Design the upper half of an outdoor 600 V cable clamp, 20,000 a year, for -30 to 90 °C. Measured from the bolt's axis and the parting plane, cables up to 27 mm thick lie at x = 24.5 (run) and -24.5 mm (tap); the tap enters from either end and its cut end must be covered. The half insulates and holds four live copper blades, 4 x 69 mm, at y = ±14.25 and ±19.75, their backs peaking at z = 23, and a steel plate, 62 x 43.5 x 8 mm, its underside peaking at 26.5; both slope 5° to each side. The 12.7 mm bolt pulls 40 kN. It and a 16.5 mm nut sleeve, which ends at z = 4, swing 5° along x. The lower half offers a thin wall with its outer face at x = 42.4, 16 mm tall, a wall with its inner face at x = -43.6, 15 mm tall, a well 28 x 20.5 mm round the bolt, and end pockets at y = ±29.5 to ±36.5.

The shape has many hollows and must insulate, so I mould it in flame-retardant glass-filled nylon, in a tool that opens along the bolt. Most walls get 0.75° of draft.

A 2.4 mm skirt drops 15 mm outside the neighbour's thin wall, and a 1.3 mm fin drops 16 mm inside its other wall, so the walls still overlap as the gap varies. Two shields drop 20 mm into the well and force any path from blade to bolt round their edges, about 11 mm. Barriers close the ends between the cables.

A 1.2 mm tab closes each end of the tap groove. A notch leaves 0.7 to 1 mm, so that a thumb can snap it; this costs two side cores, and each leaves a hole of nearly 4 mm in the side wall.

Blade slots are 0.08 mm tight over their last 6 mm at the ridge, but only 3 mm at the ends, where the roof is lower, and leave a 3.5 mm floor under the plate, which eight crush ribs hold. The bolt is guided by a 13.3 mm hole at the land; above it the pocket widens to 23.5 mm along x for the swinging sleeve.

The model, in CadQuery:

```python
"""Upper body."""

from math import cos, radians, sin, tan
import cadquery as cq

WIDTH, LENGTH, PEAK = 92, 81, 33.5
SLOPE, RIDGE_R = 5, 34  # the peaked back, which the plates follow; its ridge is curved about the land, where a half rocks
END_R, EDGE_R = 9, 2
FIN_SHOULDER, SKIRT_SHOULDER = 11, 8
DRAFT = 0.75
WALL, SIDE, RIB, CORNER_R = 4, 2.4, 2.4, 1
SKIRT_DROP, FIN_DROP = 15, 16
FIN, PLAY = 1.3, 1.2  # the fin slides inside the skirt of the other half
SKIRT_LEAD, FIN_LEAD = (0.9, 8), (0.5, 3)  # bevels, across and along, that lead the tips past each other and let the halves tilt
SLOT_X, SLOT_TOP = 37, 18.5  # room for that fin, also at full tilt
FIN_LAND, FIN_GROOVE, FIN_ROOT = -9, (-25, 9.3), -1  # each groove: edge of the land, crown, outer end
SKIRT_LAND, SKIRT_GROOVE, SKIRT_ROOT = 6, (22.5, 10.5), 4
FIN_HEEL = -39.5, 1.5  # a bevel leads from the groove to the fin
SKIRT_X = WIDTH / 2 - SIDE
FIN_X = SKIRT_X - PLAY
FOOT = -25  # below the longest wall
GATE_W, GATE_H = 4, 2.4  # pad on the rear face where the gate is cut off
PLATE_L, PLATE_W, PLATE_PROUD = 62, 43.5, 1
PLATE_T, PLATE_SLOT = 8, (23.5, 17.2)  # the slot lets each half rock 5 degrees on unequal cables
RECESS_L, RECESS_W = 66, 43.5
CRUSH, CRUSH_AT, CRUSH_R, CRUSH_H = 0.2, (20, 15), 1.5, 3.5  # two crush ribs a side centre and hold a plate
PLATE_RISE = PLATE_T / cos(radians(SLOPE))
RECESS_Z = PEAK + PLATE_PROUD - PLATE_RISE
FLOOR = 3.5  # nylon between plate and blades
CEILING = RECESS_Z - FLOOR
PAIR_Y = 17
BLADE_T, DIVIDER = 4, 1.5  # they stand in pairs, to bear the clamp force, with a wall between
PAIR_W = 2 * BLADE_T + DIVIDER
BLADE_YS = [s * PAIR_Y + k * (BLADE_T + DIVIDER) / 2 for s in (-1, 1) for k in (-1, 1)]
BLADE_L = 69
GRIP, SEAT = 0.08, 6  # interference of a blade, and the depth of slot that grips it at the ridge
HOLDER, LINER = 3.5, 2  # walls outside and inside a pair of blades
CAGE_Y, WELL_Y = PAIR_Y + PAIR_W / 2 + HOLDER, PAIR_Y - PAIR_W / 2 - LINER
WELL_X = 14  # the shields swing in it as the halves tilt
GUIDE_D = 13.3
POCKET = (23.5, 17.8)
INNER_X = 10.5  # what crosses the land stays clear of the thickest cables
SHIELD_Y, SHIELD_DROP = 7.4, 20  # a shield on each side parts the bolt from the blades
GUIDE_PLAY = 0.7  # of the shields in the well of the lower half
LEAD, LEAD_H = (2.5, 0.8), 4  # bevels, along x and y, on shields and barriers
TAB_X, TAB_Y, TAB_DROP = (-39.8, -6), 31.3, 22
TAB_T, TAB_ROOT, TAB_DRAFT = 1.2, 12, 0.5
NOTCH, NOTCH_Z, NOTCH_CORE = 0.4, 10.7, 3  # across the tab's outer face, so that a thumb snaps it inward
TAB_GAP, LIP_X = 1.3, -38.2  # pushed outward by the tap, the tab lies against a lip on the fin and against the barrier
BARRIER_Y = TAB_Y + TAB_T / 2 + TAB_GAP, LENGTH / 2 - WALL - 1.1  # a barrier shuts each end between the cables


def lean(z, draft=DRAFT):
    return z * tan(radians(draft))


def fall(x):
    return abs(x) * tan(radians(SLOPE))


def tapered(x0, x1, y0, y1, z0=FOOT, z1=PEAK + 2, grows=False, draft=DRAFT):
    """A block that has these sizes at z = 0, and narrows or grows upward by the draft."""
    more = 2 * lean(z1 if grows else -z0, draft)  # at the wide end
    block = (
        cq.Workplane("XY", origin=((x0 + x1) / 2, (y0 + y1) / 2, z0))
        .rect(abs(x1 - x0) + more, abs(y1 - y0) + more)
        .extrude(z1 - z0, taper=draft)
    )
    return block.mirror("XY", (0, 0, (z0 + z1) / 2)) if grows else block


def gable(peak, left=-WIDTH, right=WIDTH, left_r=0, right_r=0):
    """All that lies under a peaked face and between two drafted sides, drawn along the cables."""
    ridge = RIDGE_R - (PEAK + PLATE_PROUD - peak)
    ridge_x = ridge * sin(radians(SLOPE))
    crown = peak + ridge - ridge / cos(radians(SLOPE))
    prism = (
        cq.Workplane("XZ")
        .moveTo(-WIDTH, FOOT)
        .lineTo(WIDTH, FOOT)
        .lineTo(WIDTH, peak - fall(WIDTH))
        .lineTo(ridge_x, peak - fall(ridge_x))
        .threePointArc((0, crown), (-ridge_x, peak - fall(ridge_x)))
        .lineTo(-WIDTH, peak - fall(WIDTH))
        .close()
        .extrude(LENGTH, both=True)
        .intersect(tapered(left, right, -0.6 * LENGTH, 0.6 * LENGTH))
    )
    for side, r in ("<X", left_r), (">X", right_r):
        if r:
            prism = prism.faces(side).edges(">Z").fillet(r)
    return prism


def hull(side=0, wall=0):
    """The outside of a half; with side and wall, the room inside it."""
    solid = (
        tapered(-WIDTH / 2, WIDTH / 2 - side, wall - LENGTH / 2, LENGTH / 2 - wall)
        .intersect(gable(PEAK - wall))
        .edges()
        .filter(lambda e: e.Center().z > SLOT_TOP and abs(e.tangentAt(0.5).x) > 0.9)
        .fillet(END_R - wall)
    )
    if side:
        solid = solid.intersect(gable(PEAK - wall, right=SKIRT_X, right_r=SKIRT_SHOULDER - side))
    else:
        solid = solid.faces(">X").edges("not <Z").fillet(EDGE_R)
        gate = cq.Workplane("XY", origin=(0, LENGTH / 2 + lean(FIN_DROP) - 0.5, 0)).box(
            GATE_W + 1, 1, GATE_H, centered=(True, True, False)
        )
        solid = solid.union(gate)
    return solid.intersect(gable(PEAK - wall, left=side - FIN_X, left_r=FIN_SHOULDER - side))


def jaw_gap():
    """All that lies below the land, the two cable grooves, the slot and the bevelled tips of skirt and fin."""
    fin = [(FIN - FIN_X + lean(z), z) for z in (FIN_ROOT, -FIN_DROP)]
    fin += [(out - FIN_X + lean(z), z) for out, z in ((FIN_LEAD[0], -FIN_DROP), (0, FIN_LEAD[1] - FIN_DROP))]
    slot = [(out + SKIRT_X - lean(z), z) for out, z in ((SKIRT_LEAD[0], -SKIRT_DROP), (0, SKIRT_LEAD[1] - SKIRT_DROP), (0, SLOT_TOP))]
    slot += [(SLOT_X + lean(z), z) for z in (SLOT_TOP, SKIRT_ROOT)]
    below = [(-WIDTH, fin[-1][1]), (-WIDTH, 2 * FOOT), (WIDTH, 2 * FOOT), (WIDTH, -SKIRT_DROP)]
    gap = cq.Workplane("XZ").moveTo(*FIN_HEEL)
    for point in fin + below + slot:
        gap = gap.lineTo(*point)
    return (
        gap.threePointArc(SKIRT_GROOVE, (SKIRT_LAND, 0))
        .lineTo(FIN_LAND, 0)
        .threePointArc(FIN_GROOVE, FIN_HEEL)
        .close()
        .extrude(LENGTH, both=True)
    )


def upper_gap():
    """The same for the upper half, whose land is wider where shields and barriers hang from it."""
    gap = jaw_gap()
    for y0, y1 in (-WELL_Y, WELL_Y), BARRIER_Y, (-y for y in BARRIER_Y):
        gap = gap.cut(tapered(-INNER_X, INNER_X, y0, y1, z0=0, grows=True))
    return gap


def coring(*spans):
    """The hollows of a half: a pocket at each end, and between them a cage with a slot for each blade and a pocket over each span."""
    seat = CEILING - SEAT
    blades = [(0, y) for y in BLADE_YS]
    more = 2 * lean(seat - FOOT)
    # a drafted mouth leads to a straight seat
    mouths = (
        cq.Workplane("XY", origin=(0, 0, FOOT))
        .pushPoints(blades)
        .rect(BLADE_L - GRIP + more, BLADE_T - GRIP + more)
        .extrude(seat - FOOT, taper=DRAFT)
    )
    seats = (
        cq.Workplane("XY", origin=(0, 0, seat))
        .pushPoints(blades)
        .rect(BLADE_L - GRIP, BLADE_T - GRIP)
        .extrude(SEAT)
    )
    slots = mouths.union(seats).intersect(gable(CEILING))
    hollows = hull(SIDE, WALL).cut(tapered(-SLOT_X, SLOT_X, -CAGE_Y, CAGE_Y, grows=True))
    for x0, x1 in spans:
        pocket = tapered(x0, x1, -WELL_Y, WELL_Y).intersect(gable(CEILING))
        hollows = hollows.union(pocket.edges("not <Z").fillet(CORNER_R))
    return hollows.union(slots)


def recess(length=RECESS_L, floor=RECESS_Z):
    """The seat of the pressure plate."""
    pocket = tapered(-length / 2, length / 2, -RECESS_W / 2, RECESS_W / 2, z0=0, grows=True)
    return pocket.cut(gable(floor, right=WIDTH / 2, right_r=SKIRT_SHOULDER))


def crush_ribs():
    out = CRUSH_R - CRUSH
    cone = cq.Solid.makeCone(CRUSH_R, out, CRUSH_H)
    ribs = cq.Workplane("XY")
    for x, y in (CRUSH_AT[0], PLATE_W / 2 + out), (PLATE_L / 2 + out, CRUSH_AT[1]):
        ribs = ribs.add(
            cq.Workplane("XY", origin=(0, 0, RECESS_Z - fall(x + 2 * CRUSH_R)))
            .rarray(2 * x, 2 * y, 2, 2)
            .eachpoint(lambda loc: cone.moved(loc))
        )
    return ribs


def upper_outside():
    outside = (
        hull()
        .intersect(gable(PEAK, right=WIDTH / 2, right_r=SKIRT_SHOULDER))
        .cut(recess())
        .union(crush_ribs())
    )
    # for the nut's sleeve
    bottom = cq.Sketch().rect(PLATE_SLOT[1], PLATE_SLOT[1]).vertices().fillet(2 * CORNER_R)
    top = cq.Sketch().rect(*POCKET).vertices().fillet(2 * CORNER_R)
    sleeve = (
        cq.Workplane("XY", origin=(0, 0, RIB))
        .placeSketch(bottom, top.moved(cq.Location((0, 0, RECESS_Z + 1 - RIB))))
        .loft()
    )
    return outside.cut(sleeve)


def tongue(y0, y1, drop):
    """A wall that hangs from the land; its tip is bevelled at the sides and on the outer face."""
    sections = [
        cq.Workplane("XY", origin=(0, (y0 + y1 - thinner) / 2, z))
        .rect(2 * (INNER_X + lean(z) - narrower), y1 - y0 + 2 * lean(z) - thinner)
        .val()
        for z, (narrower, thinner) in ((0, (0, 0)), (LEAD_H - drop, (0, 0)), (-drop, LEAD))
    ]
    return cq.Workplane(obj=cq.Solid.makeLoft(sections, True))


def notches():
    """The notch of each tab. Its side core comes in through the side wall, above the fin."""
    half = NOTCH_CORE / 2
    points = [(0, NOTCH / 2), (0, -NOTCH / 2), (3 * NOTCH, -half), (NOTCH_CORE, -half), (NOTCH_CORE, half), (3 * NOTCH, half)]
    notch_y = TAB_Y + TAB_T / 2 + lean(NOTCH_Z, TAB_DRAFT) - NOTCH
    return (
        cq.Workplane("YZ", origin=(TAB_X[1] + TAB_GAP - WIDTH, notch_y, NOTCH_Z))
        .polyline(points)
        .close()
        .offset2D(lean(WIDTH, TAB_DRAFT), "intersection")
        .workplane(offset=WIDTH)
        .polyline(points)
        .close()
        .loft(ruled=True)
        .mirror("XZ", union=True)
    )


near, far = BARRIER_Y

# in the pocket at each end
ribs = tapered(-RIB / 2, RIB / 2, WELL_Y + PAIR_W + HOLDER, far, grows=True)
ribs = ribs.union(tapered(-WIDTH, TAB_X[1], TAB_Y - TAB_T, near, z0=TAB_ROOT, grows=True))  # carries the tab
for x0, x1 in (-WIDTH, LIP_X), (-INNER_X, INNER_X):  # carry lip and barrier
    ribs = ribs.union(tapered(x0, x1, near, LENGTH, grows=True))
ribs = ribs.mirror("XZ", union=True)

# behind each barrier and beside each tab
reliefs = (
    tapered(RIB - INNER_X, INNER_X - RIB, far, LENGTH)
    .intersect(hull(SIDE, RIB))
    .union(tapered(FIN - FIN_X, LIP_X, 2 * TAB_Y - near, near, z1=TAB_ROOT))
    .mirror("XZ", union=True)
)

# a tab closes each end of the tap groove; the installer snaps out the one where the tap enters
walls = (
    tapered(*TAB_X, TAB_Y - TAB_T / 2, TAB_Y + TAB_T / 2, z0=-TAB_DROP, z1=TAB_ROOT + 1, grows=True, draft=TAB_DRAFT)
    .union(tapered(FIN / 2 - FIN_X, LIP_X, near, far, z0=FIN_LEAD[1] - FIN_DROP, z1=TAB_ROOT, grows=True))  # lip
    .union(tongue(near, far, TAB_DROP))  # barrier
    .union(tongue(SHIELD_Y, WELL_Y - GUIDE_PLAY, SHIELD_DROP))  # shield
    .mirror("XZ", union=True)
)

body = (
    upper_outside()
    .cut(coring((-SLOT_X - 1, -WELL_X), (WELL_X, BLADE_L / 2)).cut(ribs))
    .cut(upper_gap())
    .cut(reliefs)
    .union(walls)
    .cut(notches())
    .cut(cq.Workplane("XY").circle(GUIDE_D / 2).extrude(RIB, both=True))
)

result = body
```
